- Steadies the free end of a gear motor's pinion, so that the tooth load doesn't fall on the gearbox alone.
- Datum: the motor's axis, and the front face of the steel plate behind which the motor hangs; all in mm.
- Pinion: 28.5 over its teeth, from 14 to 28 above the plate. A journal of 19.94 runs on to 32.5.
- Idler gear: 48 over its teeth, at the same height, its axis 35.25 to one side. It goes on last, from the front, past this part. The foot of its stud starts 25.25 from the motor's axis.
- Four M5 button-head screws hold the motor through the plate, on a 44 circle at 45 degrees to the line of the gears.
- A circuit board goes on after this part, from the front, with its back 8 above the plate. Its notch round the pinion is 52 wide, square to the line of the gears, and ends 14 from the motor's axis on the side away from the idler.
- Torque 30 × 5.3 / 4.7 = 33.8 N m at the current limit, both ways: 2,650 N along the teeth's motion, 2,820 N in all. 22 rpm, greased.
- One per panel, 300 panels a year.

A bearing beyond the pinion has to stand on something, and the motor's own screws are already there. The part is a bridge: a foot 41 x 50 x 4 under the four screw heads, two legs, and a bearing across the top. Its holes are 5.5, so it centres itself on the journal before the screws are tightened.

I mill it whole from aluminium bronze, which can run on the steel journal without a bush. The bearing is 20 in bore and 4 long. Even with the full tooth load it sees 2,820 / (20 × 4) = 35 MPa, at a crawl.

The legs stand where the teeth push, square to the line of the gears. They are 20 wide, to clear the screw heads, and at least 10 deep. The journal presses toward one leg, and only the 3.5 x 4 band at the back of the bearing ties in the other, so I count on one: 2,650 × 26.5 × 6 / (20 × 10²) = 211 MPa at its foot. The push away from the idler, 965 N, adds 965 × 26.5 × 6 / (10 × 20²) = 38 MPa. Cast aluminium bronze can yield at 200 MPa, so the stock must be wrought CuAl10Ni5Fe4 with a proof stress of at least 300 MPa.

Toward the idler the bearing is open by 14 mm. No load falls there, and the idler's teeth pass through when it is fitted.

The part in build123d (millimetres):

```python
"""Pinion bridge. Takes the pinion's tooth load off the gearbox. It finds its place on the greased journal before the motor's screws are tightened."""

from math import cos, radians, sin
from build123d import *

UP = (0, 0, 1)
CUT = Mode.SUBTRACT
CLEAR = {3: 3.4, 4: 4.5, 5: 5.5, 6: 6.6, 8: 9, 10: 11, 12: 13.5}
GEAR_FACE = 14
HUB = 14
PINION_JOURNAL = 20
PINION_ROOM = 30
BRIDGE_FOOT, BRIDGE_WIDTH, BRIDGE_BOSS, BRIDGE_GAP, BRIDGE_TOP = (41, 50, 4), 20, 27, 14, (HUB + GEAR_FACE + 0.5, HUB + GEAR_FACE + 4.5)
MOTOR_CIRCLE = 44


def span(size, middle=0):
    return middle - size / 2, middle + size / 2


def polar(radius, angle):
    return radius * cos(radians(angle)), radius * sin(radians(angle))


def block(x, y, z, mode=Mode.ADD):
    """A box between two values on each axis."""
    with Locations((sum(x) / 2, sum(y) / 2, sum(z) / 2)):
        Box(abs(x[1] - x[0]), abs(y[1] - y[0]), abs(z[1] - z[0]), mode=mode)


def rounds(diameter, z, places=((0, 0),), mode=Mode.ADD, plane=Plane.XY):
    """Cylinders square to a plane, between two heights."""
    with Locations(*[plane.location * Pos(x, y, sum(z) / 2) for x, y in places]):
        Cylinder(diameter / 2, abs(z[1] - z[0]), mode=mode)


def holes(diameter, z, places=((0, 0),), plane=Plane.XY):
    rounds(diameter, z, places, CUT, plane)


def pad(size, z, places=((0, 0),), radius=0, taper=0, mode=Mode.ADD, plane=Plane.XY):
    """Rectangular pads or pockets, drawn at the first height and tapering toward the second."""
    with BuildSketch(plane.offset(z[0])) as outline:
        with Locations(*places):
            RectangleRounded(*size, radius) if radius else Rectangle(*size)
    extrude(outline.sketch, z[1] - z[0], taper=taper, mode=mode)


MOTOR_HOLES = [polar(MOTOR_CIRCLE / 2, 45 + 90 * k) for k in range(4)]


def bridge_outline():
    with BuildSketch(mode=Mode.PRIVATE) as outline:
        Rectangle(BRIDGE_WIDTH, BRIDGE_FOOT[1])
        Circle(BRIDGE_BOSS / 2)
        fillet([v for v in outline.vertices() if 1 < abs(v.Y) < BRIDGE_BOSS / 2], 6.5)
    return outline.sketch


width, length, foot = BRIDGE_FOOT
with BuildPart() as bridge:
    pad((width, length), (0, foot), radius=5)
    extrude(bridge_outline(), BRIDGE_TOP[1], dir=UP)
    holes(PINION_ROOM, (0, BRIDGE_TOP[0]))
    holes(PINION_JOURNAL, BRIDGE_TOP)
    block((0, BRIDGE_BOSS), span(BRIDGE_GAP), BRIDGE_TOP, CUT)  # on the side that bears no load, to let the idler pass
    holes(CLEAR[5], (0, foot), MOTOR_HOLES)

result = bridge.part
```
